- Job: holds an actuator's body against 14 Nm by way of a pin in the machine's bracket.
- Datum: output axis; y up; z forward from the face that the plate rests on.
- Flange behind it: a 37 mm nose with four flats, 35 mm across, standing through the plate; M3 threads at (±16.4, ±16.4).
- Housing round it: a recess 41.5 mm wide, top at y 20.8, underside bowed to R71.8 and lowest at y −23.2. It is open upward over 35.4 mm, and its rim is at z 3.42. No screw head may stand above that rim.
- Torque pin: M6 stud at (9.3, 34.8), which is 36 mm from the axis, with a 14 mm collar in front and a nut behind. The bracket loads it with 390 N either way, 9 mm in front of the plate.
- Splashes, 45 °C. 2,000 a year.

Flat, and with a free outline, the plate suits laser cutting from 4 mm aluminium 6061-T6, the next stock sheet above 3.42 mm. Its front is then milled down to 3.42 mm, flush with the housing's rim. The fits are milled in the same set-up, and the plate is anodised.

The centre hole is 35.06 mm across its four flats, so the nose takes the torque and the screws only hold the plate down. The hole's corners clear the nose. The screws are countersunk to stay below the rim.

The lug leaves the body 35 mm wide and runs in tangents to an 8 mm radius about the pin, 1 mm more than the collar. The pin's force acts 10.7 mm in front of the plate's middle and twists the lug with 4.2 Nm. Even a strip 16 mm wide, narrower than the lug is anywhere below the collar, would see 4,200 / (0.29 × 16 × 3.42²) = 77 MPa, well within 6061-T6.

Round the outside 0.2 mm stays free, so no torque reaches the plastic.

The part in CadQuery (millimetres):

```python
"""Torque plate."""

import math
import cadquery as cq

HALF = 24  # half the width at the cover seam
BELLY, BELLY_R = 26.4, 75  # bowed underside: depth below the axis, radius
BACK = 24
EDGE_R = 2.5
COVER_SEAM = 16
MID_SEAM = 53
FRONT = 133
COVER_DRAFT = 1
MID_DRAFT = 0.6
FRONT_DRAFT = 0.75
WALL = 1.8
SLIP = 0.06
TIE = 16.4
NOSE_D = 37
NOSE_AF = 35
M3_PASS = 3.4
M3_SINK = 6.72
PLATE_T = 3.42
PLATE_PLAY = 0.2
PIN_OFF, PIN_TURN = 36, 15  # the pin's distance from the output axis, and its angle from +Y toward +X
PIN_HOLE = 6.2
LUG_W, LUG_R = 35, 8
TIES = [(x, y) for x in (-TIE, TIE) for y in (-TIE, TIE)]
PIN_AT = (PIN_OFF * math.sin(math.radians(PIN_TURN)), PIN_OFF * math.cos(math.radians(PIN_TURN)))


def slope(degrees):
    return math.tan(math.radians(degrees))


def skin(station):
    """How far the draft has drawn the skin in from its widest section."""
    if station < COVER_SEAM:
        return (COVER_SEAM - station) * slope(COVER_DRAFT)
    return (min(station, MID_SEAM) - COVER_SEAM) * slope(MID_DRAFT) + max(station - MID_SEAM, 0) * slope(FRONT_DRAFT)


def outline(inset, top, radius=EDGE_R):
    """The housing's section: flat flanks and top over a bowed underside."""
    half, bow = HALF - inset, BELLY_R - inset
    foot = BELLY_R - BELLY - math.sqrt(bow**2 - half**2)
    return (
        cq.Workplane("XY")
        .moveTo(-half, foot)
        .lineTo(-half, top - inset)
        .lineTo(half, top - inset)
        .lineTo(half, foot)
        .threePointArc((0, inset - BELLY), (-half, foot))
        .close()
        .extrude(PLATE_T)
        .edges("|Z")
        .fillet(radius)
    )


def torque_lug():
    """The lug that carries the torque pin: tangents from both ends of its foot to the round about the pin."""
    (x, y), half, foot = PIN_AT, LUG_W / 2, BACK - skin(FRONT)

    def touch(side):
        dx, dy = side * half - x, foot - y
        angle = math.atan2(dy, dx) + side * math.acos(LUG_R / math.hypot(dx, dy))
        return x + LUG_R * math.cos(angle), y + LUG_R * math.sin(angle)

    return (
        cq.Workplane("XY")
        .moveTo(*touch(-1))
        .lineTo(-half, foot)
        .lineTo(-half, 0)
        .lineTo(half, 0)
        .lineTo(half, foot)
        .lineTo(*touch(1))
        .threePointArc((x, y + LUG_R), touch(-1))
        .close()
        .extrude(PLATE_T)
    )


def nose_hole():
    """It fits the nose's flats, and clears its corners."""
    flats = cq.Workplane("XY").rect(NOSE_AF + SLIP, NOSE_AF + SLIP).extrude(PLATE_T)
    return (
        cq.Workplane("XY")
        .circle(NOSE_D / 2 + 2 * PLATE_PLAY)
        .extrude(PLATE_T)
        .intersect(flats)
        .edges("|Z")
        .fillet(6)
    )


blank, lug, hole = outline(skin(FRONT) + WALL + PLATE_PLAY, BACK), torque_lug(), nose_hole()
plate = (
    blank.union(lug)
    .cut(hole)
    .faces(">Z")
    .workplane(origin=(0, 0, PLATE_T))
    .pushPoints([PIN_AT])
    .hole(PIN_HOLE)
    .faces(">Z")
    .workplane(origin=(0, 0, PLATE_T))
    .pushPoints(TIES)
    .cskHole(M3_PASS, M3_SINK, 90)
)

result = plate
```
